- Design the block that ends the left handle arm of a slab lifter. It joins the stainless frame tubes there, guides the sliding handle and carries a valve.
- Datum: the arm's axis.
- From behind: the arm, 32 mm outside, and two 16 mm conduits that end on the rear face, 24 mm to each side.
- From the front: a plastic bush, 29.95 mm across and 20 mm deep, in which the handle's tube slides. An M5 stop screw enters it from below, 10 mm behind the front face.
- From the inner side: a 26.9 mm cross tube at the same height, welded shut at both ends.
- On top, 20 mm above the datum: a valve bracket with M5 screws 24 mm outward and 30 mm inward.
- With 100 N on the extended handle, the bush is pressed with 100 x 441 / 235 = 188 N.
- Wet, dusty yard; 300 a year.

- One block has to hold four tubes, a bush and three screws in line, so it is milled from 40 mm square bar, 76 mm long. 304 welds to the stainless tubes.
- The arm's bore is 32.3 mm and 20 mm deep. In front of it the bore drops to 30 mm for the bush. The step stops the arm, and leaves 5 mm of metal for the stop screw's thread.
- The block reaches 33 mm outward, because the outer conduit ends at 24 + 8 = 32 mm. Inward it reaches 43 mm, so that the bracket's screw hole stays 2.5 mm clear of the cross tube's socket.
- That socket is 27.2 mm wide and 8 mm deep, which locates the tube for welding. A 4 mm hole vents it into the block's main bore.
- The bracket's threads are 8 mm deep and pass beside the bore.

CAD program (FreeCAD, mm):

```python
"""Left block."""

import FreeCAD as App
import Part
from FreeCAD import Vector

M5 = (5, 0.8)
VENT = 4  # in hollows that are welded shut
ARM_X = 170
BLOCK_Y, BLOCK, BLOCK_IN, BLOCK_OUT = -798, 40, 43, 33
BLOCK_R, BLOCK_BORE, PIPE_HOLE, CROSS_SOCKET = 3, 32.3, 27.2, 8
BUSH_SEAT = 30  # the block's front bore: stops the arm, and leaves the stop screw its thread
STOP_SCREW_Y = -808
EAR_SCREW_X = (-194, -140)
EAR_TAP = 8
X, Y, Z = Vector(1, 0, 0), Vector(0, 1, 0), Vector(0, 0, 1)
BLOCK_SCREWS = [(x + ARM_X, BLOCK_Y) for x in EAR_SCREW_X]


def drill(piece, at, way, d, deep, point=False):
    """A hole in the piece; a blind one ends in the drill's point."""
    at = Vector(*at)
    piece = piece.cut(Part.makeCylinder(d / 2, deep, at, way))
    if point:
        piece = piece.cut(Part.makeCone(d / 2, 0, 0.3 * d, at + way * deep, way))
    return piece


def core_hole(thread, deep=0):
    """The tap drill, and how far it goes for a thread of this depth."""
    d, pitch = thread
    return round(d - pitch, 1), round(deep + 1.7 * pitch, 1)


def tap(piece, at, way, thread, deep, point=True):
    """A blind tapped hole, with the core drilled on under the tap's tip."""
    piece = drill(piece, at, way, thread[0], deep)
    return drill(piece, at, way, *core_hole(thread, deep), point)


side = -1

length = BLOCK_IN + BLOCK_OUT
middle = side * (BLOCK_OUT - BLOCK_IN) / 2
block = Part.makeBox(length, BLOCK, BLOCK, Vector(middle - length / 2, -BLOCK / 2, -BLOCK / 2))
upright = [e for e in block.Edges if abs(e.CenterOfMass.z) < 0.01]
block = block.makeFillet(BLOCK_R, upright)

block = drill(block, (0, 0, 0), Y, BLOCK_BORE, BLOCK)
block = drill(block, (0, 0, 0), -Y, BUSH_SEAT, BLOCK)
block = drill(block, (-side * BLOCK_IN, 0, 0), X * side, PIPE_HOLE, CROSS_SOCKET)
block = drill(block, (0, 0, 0), X * -side, VENT, BLOCK_IN)
block = drill(block, (0, STOP_SCREW_Y - BLOCK_Y, 0), -Z, M5[0], BLOCK)
for x, y in BLOCK_SCREWS:
    block = tap(block, (x, y - BLOCK_Y, BLOCK / 2), -Z, M5, EAR_TAP)

result = block
Part.show(result)
```
